Inside a toy robot's pelvis this piece ties the two legs together, so that one goes back as the other goes forward and they can't both lean one way. It turns about an upright axis in two split bearings of 5.3 mm bore, at 6 to 7.7 and 14.2 to 16 mm above the hip axis. Each leg works it by a round finger end, 4.3 mm in diameter and 3 mm wide, 36 mm to the side of the upright axis, 10 mm behind it and 9.5 mm above the hip axis. The fingers move 1.65 mm forward and back. When the robot brakes, both push the same way with up to 50 N. Motor leads pass upright 22 mm to each side and 1.5 mm in front of the axis. Any slack lets the body sway. One per robot, 60,000 a year.

Stiffness and small play are the whole task. I make it a flat plate, 3 mm thick and set on edge to the load: about 18 mm deep at the middle, tapering to 11.6 mm at the ends. The taper lies on the front edge, which slopes back and leaves the leads their way.

At 50 N the middle sees 50 × 36 = 1,800 N mm, about 11 MPa. The fork's tines are the weakest place: 3.55 mm wide, loaded 3 mm from their root, 24 MPa. Moulded acetal takes that and slides well on the fingers.

The slots are 4.5 mm wide and the journal is 5.1 mm, so there is 0.1 mm of play a side at each. The slots are open at their outer ends, so the fingers have room sideways. A 7.5 mm collar round the journal sets the height between the bearings, and a 2.4 mm bore keeps the journal's wall even and free of sinks.

CAD program (build123d, mm):

```python
"""Rocker. Z is up and Y back; the origin is on the upright axis, 9.5 mm above the hip axis. Its forks take the fingers of the two rear links; it is a stiff plate, so that the legs can't both lean one way."""

import math
from build123d import *

LEG_X = 36
LINK_GAP = 20
WALL = 1.8
DRAFT = 1.0
HIP_R = 16
ROCKER_Y, ROCKER_T, ROCKER_NOSE, ROCKER_FORK, ROCKER_COLLAR = 9.5, 3, 2.5, 11.6, 0.3
ROCKER_BORE = 5.3
ROCKER_SLOT = 4.5
ROCKER_PLAY = 0.1
ROCKER_PIN = ROCKER_BORE - 2 * ROCKER_PLAY


def join(*solids):
    add(list(solids))


def cut(*solids):
    add(list(solids), mode=Mode.SUBTRACT)


def outline(corners, grow=0.0):
    """A closed wire through corners (x, y) or (x, y, radius), anticlockwise, moved outward by grow."""
    points, ends, edges = [Vector(c[0], c[1]) for c in corners], [], []
    for k, corner in enumerate(corners):
        a, b = (points[k] - points[k - 1]).normalized(), (points[(k + 1) % len(points)] - points[k]).normalized()
        turn = math.atan2(a.cross(b).Z, a.dot(b))
        out = Vector(a.Y + b.Y, -a.X - b.X).normalized()
        tip = points[k] + out * (grow / math.cos(turn / 2))
        r = max(corner[2] + grow * math.copysign(1, turn), 0.3) if len(corner) > 2 else 0
        run = r * abs(math.tan(turn / 2))
        ends.append((tip - a * run, tip - out * math.copysign(r / math.cos(turn / 2) - r, turn), tip + b * run, r))
    for k, (start, middle, end, r) in enumerate(ends):
        edges.append(Edge.make_line(ends[k - 1][2], start))
        edges += [Edge.make_three_point_arc(start, middle, end)] if r else []
    return Wire(edges)


def both_sides(corners):
    return [*corners, *[(-x, *rest) for x, *rest in corners[::-1]]]


def box_corners(x0, x1, y0, y1, r=0):
    (x0, x1), (y0, y1) = sorted((x0, x1)), sorted((y0, y1))
    return [(x, y, r) if r else (x, y) for x, y in ((x0, y0), (x1, y0), (x1, y1), (x0, y1))]


def plate(wire, root, tip, draft=DRAFT):
    """An outline that stands on the height root and tapers to the height tip."""
    face = Face(wire).translate((0, 0, root))
    face = face if face.normal_at().Z * (tip - root) > 0 else -face
    return Solid.extrude_taper(face, (0, 0, tip - root), draft) if draft else Solid.extrude(face, (0, 0, tip - root))


def block(x0, x1, y0, y1, root, tip, r=0, draft=DRAFT):
    return plate(outline(box_corners(x0, x1, y0, y1, r)), root, tip, draft)


def pin(x, y, d, z0, z1):
    return Solid.make_cylinder(d / 2, abs(z1 - z0), Plane((x, y, min(z0, z1))))


y, t, w, slot = LINK_GAP / 2, ROCKER_T / 2, ROCKER_FORK / 2, ROCKER_SLOT / 2
arm = [(4, -ROCKER_NOSE, 8), (LEG_X - 7, y - w, 8), (LEG_X + 3.5, y - w, 1), (LEG_X + 3.5, y + w, 1)]
top = HIP_R - ROCKER_Y
with BuildPart() as part:
    join(plate(outline(both_sides(arm)), ROCKER_COLLAR - t, ROCKER_COLLAR + t))
    join(pin(0, 0, ROCKER_PIN, -t - 2.5, top), pin(0, 0, ROCKER_PIN + 2.4, -t, top - WALL - 0.2))
    cut(pin(0, 0, 2.4, -10, 10), *[block(s * (LEG_X - 3), s * (LEG_X + 5), y - slot, y + slot, -3, 3, 1, 0) for s in (1, -1)])

result = part.part
```
